The hydraulic cylinder of a grab closes one jaw through a pair of levers fixed to that jaw. Design one lever. Coordinates run from the jaw's hinge axis, outward and up, with the jaw open.

- Hinge pin: 34.9 mm, turning with the jaw.
- Cross tube of the jaw: 60 mm outside, at (79, 15).
- Cylinder pin: at (−88.7, 46.2), 100 mm from the hinge. It turns in a hardened bush, 42 mm outside and 20 mm long, which needs grease from a DIN 71412 M6 nipple.
- Along the pin, the cylinder's eye ends 32 mm from the middle and the timing link begins at 54 mm.
- The cylinder's end face, 74 mm across, comes within 46 mm of the pin's axis.
- A jammed jaw puts 42 kN on each lever at the cylinder pin.
- Needed: 300 a year, for dirty outdoor work.

Two pivots and a tube in one plane call for a plate. It is S355, laser cut, with both pin bores finished in line after welding to the jaw.

The space along the pin is 22 mm wide, so the plate is 20 mm with 1 mm free each side. That also suits the bush.

The eye has a 36 mm radius: 15 mm of steel round the 42 mm seat, and 10 mm clear of the cylinder's end. The hinge bore is a plain 35 mm, since its pin turns with the jaw.

The upper edge runs straight from the eye for 68 mm and from the tube for 37 mm, into a shallow hollow of 205 mm radius between them, which makes the lever deepest where bending is greatest. At the hinge it is about 94 mm deep, less the 35 mm bore; 4.2 kNm there gives about 190 MPa, against 345 MPa yield at this thickness.

A collar of 40 mm radius surrounds the tube's hole. An M6 hole in the eye's upper edge leads to the bush.

The model, in CadQuery:

```python
"""Long lever."""

from math import acos, asin, atan2, cos, degrees, hypot, radians, sin
import cadquery as cq


def polar(radius, angle, centre=(0, 0)):
    return (centre[0] + radius * cos(radians(angle)), centre[1] + radius * sin(radians(angle)))


TAP_DRILL = {6: 5, 8: 6.8, 10: 8.5, 12: 10.2}

HINGE_X = 187
WELD_GAP = 0.2  # the weld beads are left undrawn
TUBE_AT = (79, 15)
TUBE_D = 60
EDGE = (243, -354)
COLLAR_R = 40
LEVER_T = 20
LEVER_EYE_R = 36
LEVER_NIPPLE = 85
LONG_LEVER_WAIST = (42, 260, -205)
LEVER = 100
SWING = degrees(atan2(EDGE[0], -EDGE[1]) + asin(HINGE_X / hypot(*EDGE)))
LEVER_MID = degrees(acos(LEVER / HINGE_X))
UPPER_ARM = polar(LEVER, LEVER_MID - SWING / 2)
PIN_BORE = 35
SEAT_D = 42

LONG_LEVER_EYE = (-UPPER_ARM[0], UPPER_ARM[1])


def outline(circles):
    """Tangents and arcs, anticlockwise round circles (x, y, radius); a negative radius is a hollow."""
    tangents = []
    for (x0, y0, r0), (x1, y1, r1) in zip(circles, circles[1:] + circles[:1]):
        heading = degrees(atan2(y1 - y0, x1 - x0) - asin((r1 - r0) / hypot(x1 - x0, y1 - y0)))
        tangents.append((polar(r0, heading - 90, (x0, y0)), polar(r1, heading - 90, (x1, y1))))
    sketch = cq.Workplane("XY").moveTo(*tangents[0][0])
    for (_, end), (onward, _) in zip(tangents, tangents[1:] + tangents[:1]):
        sketch = sketch.lineTo(*end).tangentArcPoint(onward, relative=False)
    return sketch.close()


def grease_hole(radius, angle, z, centre=(0, 0)):
    """M6 for a DIN 71412 nipple, from a round outside into the bush seat."""
    mouth = cq.Workplane(
        cq.Plane(origin=(*polar(radius, angle, centre), z), xDir=(0, 0, 1), normal=(*polar(-1, angle), 0))
    )
    thread = mouth.workplane(offset=-0.5).circle(6 / 2).extrude(7 + 0.5)
    return thread.union(mouth.circle(TAP_DRILL[6] / 2).extrude(radius - SEAT_D / 2 + 3))


circles = [(0, 0, LEVER_EYE_R), (*TUBE_AT, COLLAR_R), LONG_LEVER_WAIST, (*LONG_LEVER_EYE, LEVER_EYE_R)]

# the bored holes have a lead-in at the upper face
result = (
    outline(circles)
    .extrude(LEVER_T)
    .faces(">Z")
    .workplane(origin=(0, 0, LEVER_T))
    .pushPoints([TUBE_AT])
    .hole(TUBE_D + WELD_GAP)
    .pushPoints([(0, 0)])
    .cskHole(PIN_BORE, PIN_BORE + 1, 90)
    .pushPoints([LONG_LEVER_EYE])
    .cskHole(SEAT_D, SEAT_D + 1, 90)
    .cut(grease_hole(LEVER_EYE_R, LEVER_NIPPLE, LEVER_T / 2, LONG_LEVER_EYE))
)
```
